The wrist of a robot arm is a cast barrel about 80 mm across, cut off at a slant and closed by a plastic cap. Design the seal between the two, for IP54.

- The cut is tilted 42° from square to the barrel, so the rim is an oval of about 80 by 108 mm.
- The screwed cap stands 1 mm off the rim all round; its wall is 3.5 mm thick.
- The rim is at least 3.5 mm wide, except at four pockets for the cap's fixing tabs. There only 2.7 mm is left at the lower two and about 2.4 mm at the upper two, over a length of about 16 mm each, seen along the barrel; the tabs are 8 mm wide and stand about 0.1 mm off the pocket's outer wall.
- Looking along the barrel, the pockets lie 45° and 110° to each side of the cut's lowest point.
- The seal may not touch the tabs or show outside.
- The cap is removed for service.
- Yearly need: 1,000.

A cap on four screws can't press a stiff seal evenly round an oval this long. Closed-cell foam needs little force, so 1.5 mm sheet is used in the 1 mm gap and is squeezed by a third.

The shape is a closed band, die cut in one piece; a joint in the strip would be a leak. It lies 0.4 mm inside the outer edge, out of sight, and is 3.1 mm wide, which fills the rest of a 3.5 mm wall.

At the pockets that width would hang over the edge, by 0.8 mm at the lower two and 1.1 mm at the upper two, and get in the tabs' way. At the lower two the band narrows to 1.8 mm, so with its inset it takes 2.2 of the 2.7 mm. At the upper two this isn't enough: it would take 2.2 of about 2.4 mm, and as the foam stands square to the slanted rim, its edge would clear the tabs by only about 0.1 mm near the cap, too little for a band placed by hand. There the band narrows to 1.2 mm, which takes 1.6 mm with the inset and clears those tabs by about 0.7 mm. The narrowing is cut with a 10 mm radius round each tab, well beyond its 8 mm width, which leaves room for placing it by hand. At the pockets' ends the full band overhangs a little, where there is no tab.

An adhesive back holds it on the casting while the cap is off.

The model, in CadQuery:

```python
"""Wrist gasket. It is narrowed where it passes the tabs.

It lies flat, with the casting's rim at z = 0, the barrel's axis through the origin and the cut's lowest point toward +x.
"""

import math
import cadquery as cq

WRIST_X = 136
DRAFT = math.tan(math.radians(1.5))
SEAM = 1
FOAM = 1.5
GASKET_IN = 0.4
GASKET_W = 3.1
J5_FACE = 74
WRIST_ROWS = [(-64, 40), (-25, 41), (20, 40), (70, 37), (100, 35)]  # z, radius
CAP_SPLIT, CAP_SLANT = 14.5, 42
CAP_TABS = [(45, -20), (-45, -20), (110, 19), (-110, 19)]  # angle and height of the cap's screws
RING_D = 80
Z = cq.Vector(0, 0, 1)


def polar(r, angle):
    return r * math.cos(math.radians(angle)), r * math.sin(math.radians(angle))


RIM_C, RIM_S = polar(1, CAP_SLANT)
WRIST_RIM = cq.Plane(origin=(0, 0, CAP_SPLIT), xDir=(RIM_C, 0, -RIM_S), normal=(RIM_S, 0, RIM_C))

SECTION_POINTS = 48
ROUND = [polar(1, 360 * (k + 0.5) / SECTION_POINTS) for k in range(SECTION_POINTS)]


def between(rows, s):
    """The size at station s, on a smooth curve through the rows."""
    s = min(max(s, rows[0][0]), rows[-1][0])
    k = min(sum(row[0] <= s for row in rows), len(rows) - 1)
    before, a, b, after = rows[max(k - 2, 0)], rows[k - 1], rows[k], rows[min(k + 1, len(rows) - 1)]
    step = b[0] - a[0]
    t = (s - a[0]) / step
    o, p, q, r = before[1], a[1], b[1], after[1]
    lean = (1 - t) * (q - o) / (b[0] - before[0]) - t * (r - p) / (after[0] - a[0])
    return p + (q - p) * t * t * (3 - 2 * t) + step * t * (1 - t) * lean


def drum(past_end, past_side, edge):
    """A barrel whose end and side meet in a radius."""
    a, b = past_end + edge, past_side + edge
    return math.hypot(max(a, 0), max(b, 0)) + min(max(a, b), 0) - edge


def blended(first, second, blend, seam):
    """Two forms with a fillet between them, which runs out toward the joint's seam at that x."""
    def normal(part, x, y, z, here):
        n = part(x + 0.01, y, z) - here, part(x, y + 0.01, z) - here, part(x, y, z + 0.01) - here
        length = math.hypot(*n) or 1
        return [c / length for c in n]

    def form(x, y, z):
        a, b = first(x, y, z), second(x, y, z)
        if abs(a - b) > 2.2 * blend:
            return min(a, b)
        alike = sum(m * n for m, n in zip(normal(first, x, y, z, a), normal(second, x, y, z, b)))
        width = blend * (1.15 - alike) * (1 - 0.65 * math.exp(-((x - seam) / 16) ** 2))
        return min(a, b) - max(width - abs(a - b), 0) ** 2 / (4 * width)
    return form


def reach(form, eye, way):
    """Where a line from inside meets the form's surface."""
    (x, y, z), (u, v, w), t = eye.toTuple(), way.normalized().toTuple(), 30
    for _ in range(200):
        off = form(x + u * t, y + v * t, z + w * t)
        t -= off
        if abs(off) < 1e-7:
            break
    return cq.Vector(x + u * t, y + v * t, z + w * t)


def lofted(sections):
    """One fair surface through closed sections, shut at both ends."""
    def faired(before, these, after):
        return [tuple((p + 2 * q + r) / 4 for p, q, r in zip(*three)) for three in zip(before, these, after)]

    rings = []
    for section in sections:
        middle = sum(section, cq.Vector()) * (1 / SECTION_POINTS)
        grow = 1 / math.cos(math.pi / SECTION_POINTS) ** 4
        ring = [(middle + (p - middle) * grow).toTuple() for p in section]
        for _ in range(2):
            ring = faired(ring[-1:] + ring, ring, ring[1:] + ring[:1])
        rings.append(ring + ring[:1])
    for _ in range(3):
        rings = [rings[0], *map(faired, rings, rings[1:], rings[2:]), rings[-1]]
    side = cq.Face.makeSplineApprox([[cq.Vector(*p) for p in ring] for ring in rings], tol=0.08, minDeg=3, maxDeg=3)
    ends = [
        cq.Face.makeFromWires(cq.Wire.assembleEdges([edge]))
        for edge in side.Edges()
        if (edge.startPoint() - edge.endPoint()).Length < 0.001
    ]
    return cq.Solid.makeSolid(cq.Shell.makeShell([side, *ends]))


def wrist_barrel(x, y, z):
    return drum(z - WRIST_ROWS[-1][0], math.hypot(x, y) - between(WRIST_ROWS, z), 26)


def wrist_stub(x, y, z):
    return math.hypot(max(x + 8, 0), y, z) - RING_D / 2 + max(x + WRIST_X - J5_FACE, 0) * DRAFT


WRIST_FORM = blended(wrist_barrel, wrist_stub, 20, J5_FACE - WRIST_X)


def wrist_skin():
    """Its sections are cones about the middle, which open from the stub at the barrel's side and close on the barrel's lower end."""
    sections = []
    for t in (k / 88 for k in range(89)):
        (c, s), (along, out) = polar(1, 90 * t), polar(1, 28 + 124 * t)
        ways = [cq.Vector(-c, 0, s) * along + cq.Vector(-s * u, v, -c * u) * out for u, v in ROUND]
        sections.append([reach(WRIST_FORM, cq.Vector(), way) for way in ways])
    return lofted(sections)


def outline_on(skin, plane, gap=SEAM):
    """A skin's outline half way across the gap over a plane, laid flat."""
    middle = cq.Workplane(plane).workplane(offset=gap / 2).plane
    cut = skin.intersect(cq.Face.makePlane(600, 600, middle.origin, middle.zDir))
    return cut.Faces()[0].moved(middle.location.inverse).outerWire()


def inside_of(outline, by):
    """Points along the outline, moved inward."""
    points = []
    for t in (k / 160 for k in range(160)):
        p = outline.positionAt(t)
        inward = Z.cross(outline.tangentAt(t))
        p = p + inward * math.copysign(by, -inward.dot(p))
        if outline.distance(cq.Vertex.makeVertex(*p.toTuple())) > 0.98 * by:
            points.append(p)
    return points


def gasket(outline, width=GASKET_W):
    """A foam band along an outline."""
    return (
        cq.Workplane("XY")
        .spline(inside_of(outline, GASKET_IN), periodic=True, makeWire=True)
        .spline(inside_of(outline, GASKET_IN + width), periodic=True, makeWire=True)
        .extrude(FOAM)
    )


TAB_UNDER = 2.4
TABS = [
    (round((reach(WRIST_FORM, Z * z, cq.Vector(*polar(1, a), 0)) - Z * z).Length - 0.3 - TAB_UNDER, 1), a)
    for a, z in CAP_TABS
]

outline = outline_on(wrist_skin(), WRIST_RIM)
band = gasket(outline)
for width, tabs in ((1.8, TABS[:2]), (1.2, TABS[2:])):  # the upper two leave less of the rim
    spots = [(x / WRIST_RIM.zDir.z, y) for x, y in (polar(r, a) for r, a in tabs)]
    band = band.cut(cq.Workplane("XY").pushPoints(spots).circle(10).extrude(FOAM, both=True))
    band = band.union(gasket(outline, width))

result = band
```
